Round steel blanks lie on a table that leans 15°, each resting against two pins on its low side. Design the pin. A machine has 24, so we need 3,600 a year.

The table plate is 7.94 mm thick with 10 mm holes. A pair of pins stands 124.5 mm apart. The blanks are 170 mm in diameter, 55 mm thick and 9.8 kg, stacked two high, and both must be held. Each pin then carries about 17 N from either blank.

Operators move the pins to other holes by hand, without tools. Nothing may stick out under the plate. A gripper takes the blanks and tolerates 5 mm of error to each side. Everything is wet with coolant, and blanks get dropped against the pins.

Moving by hand rules out threads, so the pin simply plugs in. A 9.8 mm spigot, 7.4 mm long, drops into the 10 mm hole and ends 0.5 mm above the plate's underside. A shoulder carries the pin.

The body is 16 mm bright bar of 420 stainless, which resists coolant. At this number it runs on a bar lathe, and the bar's own surface stays as the outside.

The height of 84 mm lets the upper blank bear on about 26 mm of pin. Both blanks together bend the spigot with 1.6 N m: 18 MPa.

The loose fit has a price. The pin can lean until its spigot wedges, up to about 2.5 mm at the top, which is half of what the gripper tolerates. A 2 mm chamfer guides blanks in from above. The head has a hollow 8 mm wide and 8 deep.

The model, in build123d:

```python
"""Locating pin."""

import math
from types import SimpleNamespace as Sizes
from build123d import *

GRID_T = 7.94
GRID_HOLE = 10
PIN_D = 16
PIN_H = 84
WAYS = {"x": Vector(1, 0, 0), "y": Vector(0, 1, 0), "z": Vector(0, 0, 1)}
CUT = Mode.SUBTRACT
HOLES = []  # the hole table of the pieces built so far


def plane(axis, at):
    return Plane(WAYS[axis] * at, WAYS["y" if axis == "x" else "x"], WAYS[axis] * (-1 if axis == "y" else 1))


def discs(places, d):
    return [Pos(*place) * Face(Wire.make_circle(d / 2)) for place in places]


def prism(axis, sketch, start, stop, mode=Mode.ADD):
    """Extrudes one outline or several from start to stop."""
    faces = [plane(axis, start) * face for face in (sketch if isinstance(sketch, list) else [sketch])]
    extrude(faces, abs(stop - start), dir=WAYS[axis] * math.copysign(1, stop - start), mode=mode)


def list_holes(kind, axis, places, d, start, stop, through=False):
    along = WAYS[axis] * math.copysign(1, stop - start)
    HOLES.extend(Sizes(kind=kind, d=d, at=plane(axis, start).from_local_coords(at), along=along, depth=abs(stop - start), through=through) for at in places)


def drill(axis, places, d, start, stop, kind="drill", through=False):
    prism(axis, discs(places, d), start, stop, CUT)
    list_holes(kind, axis, places, d, start, stop, through)


def spin(profile, axis="z", at=(0, 0), mode=Mode.ADD):
    """Revolves the corners (r, along) or (r, along, chamfer)."""
    points = []
    for k, (r, h, *size) in enumerate(profile):
        here = Vector(r, h)
        points += [here + (Vector(*profile[n % len(profile)][:2]) - here).normalized() * size[0] for n in (k - 1, k + 1)] if size else [here]
    origin, out = plane(axis, 0).from_local_coords(at), plane(axis, 0).x_dir
    revolve(Face(Wire.make_polygon([origin + out * p.X + WAYS[axis] * p.Y for p in points])), Axis(origin, WAYS[axis]), mode=mode)


spigot = GRID_HOLE / 2 - 0.1
with BuildPart() as pin:
    spin([(0, 0.5 - GRID_T), (spigot, 0.5 - GRID_T, 0.8), (spigot, 0), (PIN_D / 2, 0), (PIN_D / 2, PIN_H, 2), (0, PIN_H)])
    drill("z", [(0, 0)], 8, PIN_H, PIN_H - 8)

result = pin.part
```
